An 8 kg camera head hangs under the 2 mm floor of a rail robot. Something must take its load across to the side walls.

Positions in mm from the middle of the floor's underside, x along the rail:

- The side walls' inner faces are at y ±125; the floor's top is at z 2.
- The head's pilot of 40 comes up at (40, 0), with four M6 screws on a circle of 80, at 45 degrees to x.
- Hitting the rail's end adds a pitching moment of 50 N m about y.
- Floor openings to keep free: 36 × 48 at (50, −80), and a 5 mm drain at (60, 90).
- Nuts up to 8 wide stand on the floor at (20, −112), (68, −112), (20, −48), (68, −48), (20, 112) and (66, 112).
- Room: x below 88, z below 30; spring rods hang at (70, ±13) down to z 14.
- The bay is wet. 150 are needed a year.

The weight alone is small: 80 N at the middle of a 250 mm span. The pitching moment decides the section, because it pushes one edge down and lifts the other.

A channel answers that with two upright flanges. It is 90 wide, from x −5 to 85, and 22 high, laser-cut from 3 mm 5052 aluminium and bent twice. The flanges' middles are 87 apart, so each sees 50/0.087 = 575 N. The one pushed down also bears half the weight, which makes 615 N. As a simple beam, that flange alone would carry 615 × 250/4/242 = 159 N/mm². That is under the sheet's yield of about 190, and the floor and the welded ends help.

The web lies flat on the floor, so the head's screws clamp 5 mm of metal. The top at z 24 stays under the limit, and the rods end 9 mm above the web. The web repeats the floor's pilot, screw holes, drain and hand opening. Six 10 mm holes clear the nuts, so the beam sits flat.

The model, in CadQuery:

```python
"""Head beam. A channel across the floor that takes the head's weight to the side walls. Here Z = 0 is the floor's top, 2 mm above its underside."""

import cadquery as cq

CLEAR = {2: 2.4, 3: 3.4, 4: 4.5, 5: 5.5, 6: 6.6, 8: 9}  # clearance holes, ISO 273
TUB_Y = 128
WALL_T = 3
BAY_Y = TUB_Y - WALL_T
HATCH_AT = (130, -80)
HATCH_W = 78
HATCH_SCREWS = [(x, y) for x in (-110, -62, 0, 62, 110) for y in (-32, 32)]
HATCH_OPENINGS = [(50, 36), (180, 80)]  # middle and length: to the head's screws, and to gas sensor and microphone
HATCH_WAY = HATCH_W - 30
PANEL_SCREWS = (-66, -20)
PANEL_SCREW_Y = 112
HEAD_X = 40
BEAM_W, BEAM_H, HEAD_PCD, HEAD_PILOT = 90, 22, 80, 40
BEAM_DRAIN = (60, 90)
SIDES = (-1, 1)

HATCH_NUTS = [(HATCH_AT[0] + x, HATCH_AT[1] + y) for x, y in HATCH_SCREWS]
PANEL_NUTS = [(-s * x, s * PANEL_SCREW_Y) for s in SIDES for x in PANEL_SCREWS]


def head_flange():
    """Four M6 on 80 round a pilot of 40, and the drain of the beam above them."""
    return (
        cq.Workplane("XY", origin=(HEAD_X, 0, 0))
        .circle(HEAD_PILOT / 2 + 0.15)
        .polarArray(HEAD_PCD / 2, 45, 360, 4)
        .circle(CLEAR[6] / 2)
        .pushPoints([(BEAM_DRAIN[0] - HEAD_X, BEAM_DRAIN[1])])
        .circle(2.5)
        .extrude(WALL_T)
    )


channel = (
    cq.Workplane("XY", origin=(HEAD_X, 0, 0))
    .box(BEAM_W, 2 * BAY_Y, BEAM_H, centered=(True, True, False))
    .edges("|Y and <Z")
    .fillet(2 * WALL_T)
)
inside = (
    cq.Workplane("XY", origin=(HEAD_X, 0, WALL_T))
    .box(BEAM_W - 2 * WALL_T, 2 * BAY_Y, BEAM_H - WALL_T, centered=(True, True, False))
    .edges("|Y and <Z")
    .fillet(WALL_T)
)
opening = (
    cq.Workplane("XY", origin=(HATCH_OPENINGS[0][0], HATCH_AT[1], 0))
    .rect(HATCH_OPENINGS[0][1], HATCH_WAY)
    .extrude(WALL_T)
    .edges("|Z")
    .fillet(6)
)
nuts = (
    cq.Workplane("XY")
    .pushPoints([p for p in HATCH_NUTS + PANEL_NUTS if abs(p[0] - HEAD_X) < BEAM_W / 2])
    .circle(5)
    .extrude(WALL_T)
)

result = channel.cut(inside).cut(head_flange()).cut(opening).cut(nuts)
```
